- Side wall of an incubator shaker's transparent lid. Each lid has one on the left and one on the right: 800 a year.
- Side view, lid shut, in mm: y forward from the cabinet's rear face, z up from the bench.
- Its upper and front edges are bonded to the inside of a clear acrylic hood, along (272, 547), (656, 510) and (724, 194.5). The hood's inside corner has a 10 mm radius.
- Its lower edge shuts on 5 mm foam lying on a steel rim that runs (265, 546), (420, 249), (715, 189). The foam should be squeezed to 3.6 mm.
- A gas spring pushes with 50 N on a pivot at (385, 421), 15 mm inside the cheek's inner face. The pivot's M5 screw passes through a steel sleeve of 10 mm outside diameter.
- The lid turns about (267, 549) and opens 68°.
- Chamber air is at 5 to 60 °C. Users should see in from the side, and clean with mild detergent.

Bonding to an acrylic hood and a clear side view both lead to acrylic, here 6 mm thick. The cheek is flat and needs only laser cutting and then annealing, about 2 hours at 80 °C. Without that, the cement would craze the edges, which the laser leaves under stress. With no countersink or step it has no handed side, so one part serves left and right.

The upper edge follows the hood's inner face, including its 10 mm corner, so the cement joint is thin all along. The lower edge runs 3.6 mm above the steel rim on both slopes and squeezes the foam evenly. The knee between the slopes is cut to the same offset.

The only hole is 10.3 mm, for the pivot's sleeve. The sleeve takes the screw's clamping force, which could crack the acrylic. The spring presses on the hole with 50/(10 × 6) = 0.8 MPa, which is very little. Its offset adds 50 N × 18 mm = 0.9 N m of bending about the sheet's middle. About 40 mm of material remains between the hole and the nearest edge.

CAD program (build123d, mm):

```python
"""Lid cheek."""

from build123d import *

TOP = 546
FRONT = 715
RIM = [(265, TOP), (420, 249), (FRONT, 189)]  # the edge that the lid shuts on: tower, knee, front
HINGE = (267, 549)
LID_SLOPE = 5.5
LID_T = 6
LID = Location((0, *HINGE), (-LID_SLOPE, 0, 0))
LEAF_T = 1.5
KNUCKLE_R = 3
LID_ROOF = 395
LID_LIP = (730, 195.8)
LID_R = 10
SEAL_GAP = 3.6
STRUT_HIGH = (385, 421)
PIVOT_SLEEVE = (5.3, 10, LID_T)


def at_x(x):
    return Plane.YZ.offset(x)


def outline(*corners):
    """A face through corners (u, v) or (u, v, radius)."""
    face = Face(Wire.make_polygon([c[:2] for c in corners]))
    for u, v, radius in (c for c in corners if len(c) > 2):
        face = face.fillet_2d(radius, [face.vertices().sort_by_distance((u, v, 0))[0]])
    return face if face.normal_at().Z > 0 else -face


def beside(points, gap):
    """The line that runs gap to the left of points."""
    p = [Vector(q) for q in points]
    left = [(b - a).normalized().rotate(Axis.Z, 90) for a, b in zip(p, p[1:])]
    return [tuple(q + (m + n) * (gap / (1 + m.dot(n))))[:2] for q, m, n in zip(p, left[:1] + left, left + left[-1:])]


def holes(plane, points, d, depth):
    """Cuts holes that reach depth to both sides of plane."""
    with Locations(*[plane * Pos(*p) for p in points]):
        Cylinder(d / 2, 2 * depth, mode=Mode.SUBTRACT)


def on_lid(y, z):
    return tuple((LID * Pos(0, y, z)).position)[1:]


HOOD = [on_lid(5, LID_T + LEAF_T - KNUCKLE_R), on_lid(LID_ROOF, LID_T + LEAF_T - KNUCKLE_R), LID_LIP]

heel, brow, lip = beside(HOOD, -LID_T)
edge = beside(RIM, SEAL_GAP)
with BuildPart() as p:
    with BuildSketch(at_x(-LID_T / 2)):
        add(outline(heel, (*brow, LID_R), lip, edge[2], edge[1], (heel[0] + 1, TOP - 7.2)))
    extrude(amount=LID_T)
    holes(at_x(0), [STRUT_HIGH], PIVOT_SLEEVE[1] + 0.3, LID_T)

result = p.part
```
